A drilling rig's boom sits between two upright cheeks that swing about a post. The cheeks don't touch the bearing sleeve on the post, so level webs must join them to it. One web sits near the sleeve's top and one near its bottom.

From the sleeve's axis:
- Sleeve: steel, 120 mm outside diameter.
- Cheeks: inner faces 96 mm to each side, beginning 30 mm ahead of the axis; 25 mm thick steel.
- The boom passes 76.7 mm ahead at full lift; nothing may stand further forward.
- The post's back plate stands 75 mm behind; the webs must clear it as they swing.
- The two webs lie 270 mm apart. The boom tips forward with up to 51 kNm, so each web passes about 190 kN fore and aft, half to each cheek.
- Load reverses when travelling over rough ground.
- 24 a year.

The force runs level, in the plane of the web, so a flat plate suits it: S355, 20 mm thick, laser-cut and welded.

A 120.4 mm hole goes over the sleeve, with 0.4 mm for fitting, and is welded all round. Behind the sleeve the plate is only a ring of 72 mm radius, which swings 3 mm clear of the post's back plate. Ahead it widens to 192 mm and meets the cheeks squarely.

The contact with each cheek runs from 32 to 76 mm, so 44 mm long. It is the narrowest place in the load path: 95,000 / (44 × 20) = 108 MPa in shear, about half of what the steel stands. That counts only if the weld is as thick as the plate: fillets of 7 mm throat on both faces would carry 95,000 / (2 × 7 × 44) = 154 MPa, under a load that reverses. So the two 44 mm edges, drawn square here, must be bevelled and welded through the full 20 mm.

A longer contact would be welcome, but the boom's path ends it. At 76 mm only 0.7 mm is left, so the front edge must be checked after welding with the boom fully raised, and ground if it touches.

The model, in FreeCAD:

```python
"""Swing web."""

import math
import FreeCAD as App
import Part
from FreeCAD import Vector

SIDE_PLAY = 1
WELD_GAP = 0.4  # a cut hole is this much larger than the tube welded into it
SLEEVE_D = 120
LUG = 20
BOOM_HALF = 95
JAW = BOOM_HALF + SIDE_PLAY  # half the gap that takes the boom

RIM_R = 72
JAW_START = 32
JAW_END = 76

# the straight flanks run from the jaw corners tangent to the round rim
tangent = math.atan2(JAW, JAW_START) + math.acos(RIM_R / math.hypot(JAW_START, JAW))
x, y = RIM_R * math.cos(tangent), RIM_R * math.sin(tangent)

rim = Part.Arc(Vector(x, y, 0), Vector(-RIM_R, 0, 0), Vector(x, -y, 0)).toShape()
sides = Part.makePolygon([
    Vector(x, -y, 0),
    Vector(JAW_START, -JAW, 0),
    Vector(JAW_END, -JAW, 0),
    Vector(JAW_END, JAW, 0),
    Vector(JAW_START, JAW, 0),
    Vector(x, y, 0),
])
web = Part.Face(Part.Wire([rim] + sides.Edges)).extrude(Vector(0, 0, LUG))
sleeve_hole = Part.makeCylinder((SLEEVE_D + WELD_GAP) / 2, LUG + 2, Vector(0, 0, -1))

result = web.cut(sleeve_hole)
Part.show(result)
```
